Where the harness of a hinged robot crosses from one chassis half to the other, it hangs in a slack bow between two supports on each side, and this is that support. Measured from the centre plane and the floor, the chassis rim is 54 mm up and has one M4 thread 292 mm out, the outer shell begins at 302 mm, and a flat row of cables 3.5 to 8 mm thick lies from 226 to 261 mm out at a height of 146 mm; they must be tied down against a pull of 20 N along the robot. Four serve each robot, so 2,000 a year, indoors.

The cables lie higher than the rim and further in, so the rest is a step: foot, upright and shelf, bent from one strip of 2 mm galvanised sheet, 16 mm wide.

The upright stands 275 mm out, between the screw and the cables. The shelf runs inward from it to 224 mm, past the last cable. A 4 mm hole at 265 mm lets a cable tie go through the shelf and back round its free end. One tie goes over the whole row, but it bears on the thick cables and bridges a thin one between them: a 3.5 mm cable between two of 8 mm lies 4.5 mm under it, and would slip. Each thin cable is therefore first tied to a thick neighbour, just beside the rest.

The pull runs along the strip's width, its stiff way. 20 N at about 91 mm is 1.8 N m, and on 2 × 16 mm that is 21 MPa. The row's middle lies 31 mm inward of the upright, so the pull also twists it with 0.6 N m, which is 32 MPa of shear. Together that is at most 60 MPa. The foot bears more: the rim ends 285 mm out, so the foot hangs free from there to the upright, and the 1.8 N m twists it with 93 MPa of shear, which counts as about 160 MPa of tension. Common galvanised sheet, DX51D, has no guaranteed yield point, so the strip must be of S250GD, which is galvanised too and yields at no less than 250 MPa. About the screw, 49 mm from the row's middle, the pull is 1 N m, and only friction under the foot holds it: tightened to 2.5 N m, the M4 screw presses with about 3 kN, which at a friction of 0.15 and a radius of 3.5 mm holds 1.6 N m. The foot ends at 298 mm, 4 mm short of the shell. With a single screw, the fitter must hold the rest square while tightening it.

The part in CadQuery (millimetres):

```python
"""Cable rest. The harness is tied to one of these on each side of the hinge.

x = 0 is the robot's centre plane, and the rest lies on its -X side; Y runs along the robot.
z = 0 is the top of the chassis rim, 54 mm above the floor.
"""

import cadquery as cq

RIM_Z = 54
CLEARANCE = {3: 3.4, 4: 4.5, 5: 5.5, 6: 6.6, 8: 9}
SHEET_T = 2
REST_YS = (298, 292, 275, 265, 224)
REST_Z = 146
REST_WIDTH = 16

REST_RISE = REST_Z - RIM_Z - 1


def bent(width, t):
    """The sheet, bent up from its foot and out again at the top."""
    foot, post, end = -REST_YS[0], -REST_YS[2], -REST_YS[4]
    top = REST_RISE + t / 2
    front, back = post + t / 2, post - t / 2
    near = cq.selectors.NearestToPointSelector
    return (
        cq.Workplane("XZ")
        .polyline([
            (foot, 0), (front, 0), (front, top - t), (end, top - t),
            (end, top), (back, top), (back, t), (foot, t),
        ])
        .close()
        .extrude(width / 2, both=True)
        .edges(near((back, 0, t)) + near((front, 0, top - t)))
        .fillet(t)
        .edges(near((front, 0, 0)) + near((back, 0, top)))
        .fillet(2 * t)
    )


screw_hole = cq.Workplane("XY", origin=(-REST_YS[1], 0, -1)).circle(CLEARANCE[4] / 2).extrude(SHEET_T + 2)
tie_hole = cq.Workplane("XY", origin=(-REST_YS[3], 0, REST_RISE)).circle(4 / 2).extrude(SHEET_T, both=True)

result = bent(REST_WIDTH, SHEET_T).cut(screw_hole).cut(tie_hole)
```
